The fixed centre of a small outrunner motor joins its stator and bearings to a quadcopter's arm. Heights are from the arm's top face.

- M3 screws come up through the arm on a 16 mm circle, 90 degrees apart, and reach height 3.5. Only three of the four places are used.
- Two ball bearings, 4 x 9 x 4 mm, lie at heights 1.5 to 5.5 and 9.5 to 13.5. Their outer rings are held here.
- The stator has a 10.64 mm bore, is bonded on, and lies from 5.9 to 12.9.
- Coils reach down to height 4.6, between radii 6.3 and 10.1.
- The rotor pulls upward with 17 N through the lower bearing. Torque peaks at 0.19 N m.
- Crashes, and outdoor use over grass and dust.
- Build rate: 4,800 a year.

Both bearings and the stator must share one axis, so the part is turned from 7075-T6 bar. The feet are then milled out of the flange, and the part is tumbled and anodised.

The bearing seats are 8.99 mm, a light press for the 9 mm rings. Between them an 8 mm bore leaves a shoulder 0.5 mm wide. The lower bearing pushes up against it, and 17 N on 13 mm² is only 1.3 MPa. Outside, the 10.6 mm tube fits the stator's bore with room for adhesive and leaves 0.8 mm of wall round the upper bearing. A 12 mm step stops the stator at height 5.9.

Four feet, 6 mm wide, carry the M3 threads. They are 3 mm thick, which stays 1.6 mm below the coils. With three screws, peak torque puts an average of 8 N on each. Fillets of 2 mm join the feet to the hub, where a crash would bend them.

CAD program (CadQuery, mm):

```python
"""Motor base."""

from math import hypot
import cadquery as cq

FOOT_CIRCLE, FOOT_D, FOOT_H = 16, 6, 3  # motor foot standard: M3 on a 16 mm circle
BASE_HUB_D, BASE_BLEND = 13, 2
BEARING_W = 4
BEARING_Z, BEARING_SEAT = (1.5, 9.5), 8.99  # an N7 seat
TUBE_D, TUBE_BORE, TUBE_STEP_D = 10.6, 8, 12
TUBE_TOP = BEARING_Z[1] + BEARING_W
STATOR_Z = 5.9
EDGE = 0.3


def turned(points):
    """A profile of radius and height, revolved about z."""
    return cq.Workplane("XZ").polyline(points).close().revolve(360, (0, 0, 0), (0, 1, 0))


low, high = BEARING_Z[0] + BEARING_W, BEARING_Z[1]
seat, tube = BEARING_SEAT / 2, TUBE_D / 2

feet = cq.Workplane("XY").circle(BASE_HUB_D / 2).extrude(FOOT_H)
for turn in (0, 90):
    feet = feet.union(cq.Workplane("XY").slot2D(FOOT_CIRCLE + FOOT_D, FOOT_D, turn).extrude(FOOT_H))
feet = (
    feet.edges("|Z")
    .filter(lambda e: hypot(e.Center().x, e.Center().y) < BASE_HUB_D / 2 + 0.1)
    .fillet(BASE_BLEND)
    .faces(">Z")
    .workplane(origin=(0, 0, FOOT_H))
    .polarArray(FOOT_CIRCLE / 2, 0, 360, 4)
    .hole(3)
    .rotate((0, 0, 0), (0, 0, 1), 45)
)

base = (
    feet.union(cq.Workplane("XY").circle(TUBE_STEP_D / 2).extrude(STATOR_Z))
    .union(cq.Workplane("XY").circle(tube).extrude(TUBE_TOP))
    .faces(">Z")
    .edges()
    .chamfer(EDGE)
    .cut(turned([(0, 0), (seat + EDGE, 0), (seat, EDGE), (seat, low), (TUBE_BORE / 2, low), (TUBE_BORE / 2, high), (seat, high),
                 (seat, TUBE_TOP - EDGE), (seat + EDGE, TUBE_TOP), (0, TUBE_TOP)]))
)

result = base
```
